Two rails, front and rear, carry the plywood worktop of a mobile coffee counter. The worktop is 2,400 mm long and 18 thick, with its underside 40 above the tops of the frame's uprights, which are 40 mm square. These stand at the middle and 988 either side of it; at the rear, the middle one ends under a 12 mm plate that joins the rail from below. That plate also carries the post of a two-armed robot, which may tip it sideways with, say, 300 N m when both arms stop hard. Boards close the counter's ends 1,182 from the middle. People lean on the top anywhere, say with 1,000 N on one rail, and it must be held down from below so that no screw shows. The cabinet may get damp. That makes 200 rails a year.

A person leaning between two uprights is the worst single load: 1,000 N x 988 / 4 = 247 N m. Square tube of 40 x 40 x 2 in S235 fills the height and sees about 70 MPa there. At a screw hole 400 mm from the middle, where both walls are pierced, it is about 80. The rear rail may feel the robot at the same time. Even if it took all 300 N m, half in each span, that would add 150 x 588 / 988 = 89 N m at this hole and make about 110 MPa, under half of the 235 at which the steel yields. Thicker tube would only add weight.

The rail is 2,340 mm long. It runs 162 past the frame's end to support the worktop's overhang, and stops 12 short of the end boards. A load at its very tip gives 162 N m, less than at mid-span.

It is sawn to length, welded to the uprights and coated with the frame. Four holes, at 400 and 1,120 either side of the middle, go through both walls for long wood screws from below. They are countersunk in the lower wall, so no head hangs into the cabinet.

The model, in FreeCAD:

```python
"""Top rail. It runs along Z from one end, at z = 0, and its lower wall faces -Y."""

import FreeCAD as App
import Part
from FreeCAD import Vector

CLEAR = {2.5: 2.9, 3: 3.4, 4: 4.5, 5: 5.5, 6: 6.6, 8: 9}
SUNK_HEAD = 2.24  # ISO 10642, in diameters
TUBE = 40
TUBE_WALL = 2
TOP_RAIL = 2340
TOP_SCREWS_X = (-1120, -400, 400, 1120)


def rounded_bar(width, radius, length):
    """A square bar along Z with rounded long edges."""
    bar = Part.makeBox(width, width, length, Vector(-width / 2, -width / 2, 0))
    return bar.makeFillet(radius, [e for e in bar.Edges if e.BoundBox.ZLength > length / 2])


def square_tube(width, wall, length):
    """Along Z."""
    outside = rounded_bar(width, 2 * wall, length)
    inside = rounded_bar(width - 2 * wall, wall, length)
    return outside.cut(inside)


def countersink(point, d, depth, direction):
    """Clearance hole for a countersunk screw of size d."""
    hole = Part.makeCylinder(CLEAR[d] / 2, depth, point, direction)
    head = Part.makeCone(SUNK_HEAD * d / 2, CLEAR[d] / 2, (SUNK_HEAD * d - CLEAR[d]) / 2, point, direction)
    return hole.fuse(head)


def make_top_rail():
    rail = square_tube(TUBE, TUBE_WALL, TOP_RAIL)
    for x in TOP_SCREWS_X:
        rail = rail.cut(countersink(Vector(0, -TUBE / 2, TOP_RAIL / 2 + x), 4, TUBE, Vector(0, 1, 0)))
    return rail


result = make_top_rail()
Part.show(result)
```
